This plate ties the four arms of a small quadcopter together from below and carries a payload tray; ten are needed a year. From its centre, the arms run along ±x and ±y as 20 mm square tubes that start 11 mm out; each has M4 bolts at 22 and 55 mm and 2.55 mm locating holes in its underside at 15 and 75 mm, and must lie true within 0.15 mm at 175 mm, where a welded stand is screwed on. A matching plate closes the joint above the arms, and the tray hangs below on 6 mm posts with M3 threads at (50, 40), (74, -40), (-74, ±40) and (±16, ±84). The worst load is 30 N down on one arm, 549 mm from the centre, outdoors in dry weather.

The plate has to place the arms and act as the lower flange of their joint. At the outer bolt the moment is 30 × 494 = 14.8 N·m. Over some 22 mm between the plates it becomes a push of about 680 N, or 8 MPa in the narrowest section of 1.9 mm sheet.

So 5052 sheet is ample, and a laser cuts the whole outline without a tool. The outline is 160 × 184 mm and narrows to two noses that reach the posts at y = ±84. Four 44 × 20 mm windows between the arms save 17 g.

Bolt holes of 4.5 mm can't align an arm. Two 2.5 mm dowels per arm do: their seats are reamed to 2.47 mm for a press fit, since a laser-cut hole isn't that accurate. With 0.05 mm of play over 60 mm, an arm strays about 0.11 mm at 175 mm. The plate is anodised black.

The part in CadQuery (millimetres):

```python
"""Bottom plate."""

import math
import cadquery as cq

CLEAR_M3 = 3.4
CLEAR_M4 = 4.5
PLATE = 1.9
ARM_ANGLES = (-90, 0, 90, 180)
CENTRE_BOLTS = (22, 55)
DOWELS = (15, 75)
DOWEL_SEAT = 2.47
PLATE_CORNER = 6
TRAY_L, TRAY_W, TRAY_SHOULDER, TRAY_NOSE, TRAY_NOSE_W, TRAY_CORNER = 160, 92, 50, 92, 42, 4
END_POST_X, END_POST_Y, NOSE_POST_X, NOSE_POST_Y = 74, 40, 16, 84
GATE_POST_X = 50  # the post at (50, 40) stands back from the corner, so that the tray's payload can swing out there
TRAY_POSTS = [(GATE_POST_X, END_POST_Y), (END_POST_X, -END_POST_Y), (-END_POST_X, END_POST_Y), (-END_POST_X, -END_POST_Y),
              *[(i * NOSE_POST_X, j * NOSE_POST_Y) for i in (1, -1) for j in (1, -1)]]
BOTTOM_WINDOW, BOTTOM_WINDOW_AT = (44, 20), (40, 25)


def polar(r, degrees):
    return r * math.cos(math.radians(degrees)), r * math.sin(math.radians(degrees))


BOLT_PLACES = [polar(r, a) for a in ARM_ANGLES for r in CENTRE_BOLTS]
DOWEL_PLACES = [polar(r, a) for a in ARM_ANGLES for r in DOWELS]


def tray_outline(thickness):
    """The outline and post holes that the tray shares with the bottom plate."""
    quarter = [(TRAY_L / 2, TRAY_W / 2), (TRAY_SHOULDER, TRAY_W / 2), (TRAY_NOSE_W / 2, TRAY_NOSE)]
    half = quarter + [(-x, y) for x, y in reversed(quarter)]
    return (
        cq.Workplane("XY")
        .polyline(half + [(-x, -y) for x, y in half]).close()
        .extrude(thickness)
        .edges("|Z").fillet(TRAY_CORNER)
        .cut(cq.Workplane("XY").pushPoints(TRAY_POSTS).circle(CLEAR_M3 / 2).extrude(thickness))
    )


windows = (
    cq.Workplane("XY")
    .rarray(2 * BOTTOM_WINDOW_AT[0], 2 * BOTTOM_WINDOW_AT[1], 2, 2)
    .rect(*BOTTOM_WINDOW)
    .extrude(PLATE)
    .edges("|Z").fillet(PLATE_CORNER)
)
bolts = cq.Workplane("XY").pushPoints(BOLT_PLACES).circle(CLEAR_M4 / 2).extrude(PLATE)
dowels = cq.Workplane("XY").pushPoints(DOWEL_PLACES).circle(DOWEL_SEAT / 2).extrude(PLATE)  # reamed

result = tray_outline(PLATE).cut(windows).cut(bolts).cut(dowels)
```
